- Joins a round carbon arm to the hub of a spraying drone.
- Distances are from the hub centre along the arm's axis. The tube is 40 mm outside and starts at 113 mm.
- Two flat hub plates lie 22 mm above and below the axis and end at 171 mm.
- M5 bolts go through both plates at 122 and 160 mm, 25.5 mm to each side. They are tightened hard, and the plates must not bow.
- Neighbouring arms stand at 60 degrees, which leaves 65 mm to each side of the axis at the inner end.
- The rotor lifts with up to 216 N at 1,000 mm.
- The tube's angle about its own axis must be fixed.
- Moist, mildly corrosive air. 1,500 a year.

The same section serves the full length, and 1,500 a year pays for a die, so I extrude it in 6063-T6 and saw it to 59 mm. The outside is 62 x 44 mm and fills the gap between the plates metal to metal.

Each pair of bolts stands in a slot 7.6 mm wide between two upright webs of about 1.7 mm. The webs carry the clamping force straight from plate to plate, so neither plates nor tube are squeezed. The other corners are hollow to save weight.

The die leaves a 39.2 mm hole, which is bored to 40.2 mm for 0.1 mm of epoxy all round. At the block's middle the lift makes 185 N m, and the bond sees about 6 x 185,000/(59² x 40) = 8 MPa at its ends. A 0.8 mm chamfer leads the tube in. A 4 mm cross hole on one side takes a dowel that sets the arm's angle.

The part in FreeCAD (millimetres):

```python
"""Root block."""

import math

import FreeCAD as App
import Part
from FreeCAD import Vector

CLEAR = {3: 3.4, 4: 4.5, 5: 5.5, 6: 6.6}
ROOT_BOLT_Y = 25.5
ROOT_BOLTS = [(r, side * ROOT_BOLT_Y) for r in (122, 160) for side in (1, -1)]
ROOT_R, ROOT_END, ROOT_W, ROOT_H, ROOT_WALL, ROOT_PIN_R = 113, 172, 62, 44, 1.7, 141
BOND_BORE = 40.2
PIN_D = 4
ROOT_CORE, ROOT_LEAD = 39.2, 0.8  # the root block is extruded with this hole, then bored and chamfered

X, Y, Z = Vector(1, 0, 0), Vector(0, 1, 0), Vector(0, 0, 1)


def bore(at, along, d, depth):
    """A plain hole from a point."""
    return Part.makeCylinder(d / 2, depth, at, along)


def countersink(at, along, d, size):
    """A chamfer at a bore's mouth."""
    return Part.makeCone(d / 2 + size, d / 2, size, at, along)


def rounded_bar(y, width, height, radius):
    """A bar along the whole block, centred on y, with its long edges rounded."""
    bar = Part.makeBox(ROOT_END - ROOT_R, width, height, Vector(ROOT_R, y - width / 2, -height / 2))
    return bar.makeFillet(radius, [e for e in bar.Edges if e.BoundBox.XLength > 1])


def arc(centre, radius, start, end):
    """The short arc about a centre between two unit directions."""
    middle = (start + end).normalize()
    return Part.Arc(centre + start * radius, centre + middle * radius, centre + end * radius).toShape()


def corner_void(y, z, ring, radius):
    """The void between the ring and the corner at y, z, with its three corners rounded."""
    corner = Vector(0, y - radius, z - radius)
    low = Vector(0, y - radius, math.sqrt((ring + radius) ** 2 - (y - radius) ** 2))
    high = Vector(0, math.sqrt((ring + radius) ** 2 - (z - radius) ** 2), z - radius)
    to_low = low * (1 / (ring + radius))
    to_high = high * (1 / (ring + radius))
    wire = Part.Wire([
        Part.LineSegment(low + Y * radius, corner + Y * radius).toShape(),
        arc(corner, radius, Y, Z),
        Part.LineSegment(corner + Z * radius, high + Z * radius).toShape(),
        arc(high, radius, Z, -to_high),
        arc(Vector(0, 0, 0), ring, to_high, to_low),
        arc(low, radius, -to_low, Y),
    ])
    wire.translate(Vector(ROOT_R, 0, 0))
    return Part.Face(wire).extrude(Vector(ROOT_END - ROOT_R, 0, 0))


def root_extrusion():
    """The root block's extrusion: a ring for the tube, and on each side two webs that bear the bolts' pull."""
    web = ROOT_W / 2 - ROOT_WALL - ROOT_BOLT_Y
    void_h = ROOT_H - 2 * ROOT_WALL
    void = corner_void(ROOT_BOLT_Y - web - ROOT_WALL, void_h / 2, ROOT_H / 2, 0.8)
    voids = [void, void.mirror(Vector(0, 0, 0), Y)]
    voids += [v.mirror(Vector(0, 0, 0), Z) for v in voids]
    voids += [rounded_bar(y, 2 * web, void_h, 0.8) for y in (ROOT_BOLT_Y, -ROOT_BOLT_Y)]
    core = bore(Vector(ROOT_R, 0, 0), X, ROOT_CORE, ROOT_END - ROOT_R)
    return rounded_bar(0, ROOT_W, ROOT_H, 2).cut(voids + [core])


block = root_extrusion()
block = block.cut(bore(Vector(ROOT_R, 0, 0), X, BOND_BORE, ROOT_END - ROOT_R))
block = block.cut(countersink(Vector(ROOT_END, 0, 0), -X, BOND_BORE, ROOT_LEAD))
for x, y in ROOT_BOLTS:
    block = block.cut(bore(Vector(x, y, -ROOT_H), Z, CLEAR[5], 2 * ROOT_H))
block = block.cut(bore(Vector(ROOT_PIN_R, 0, 0), Y, PIN_D, ROOT_W))

result = block
Part.show(result)
```
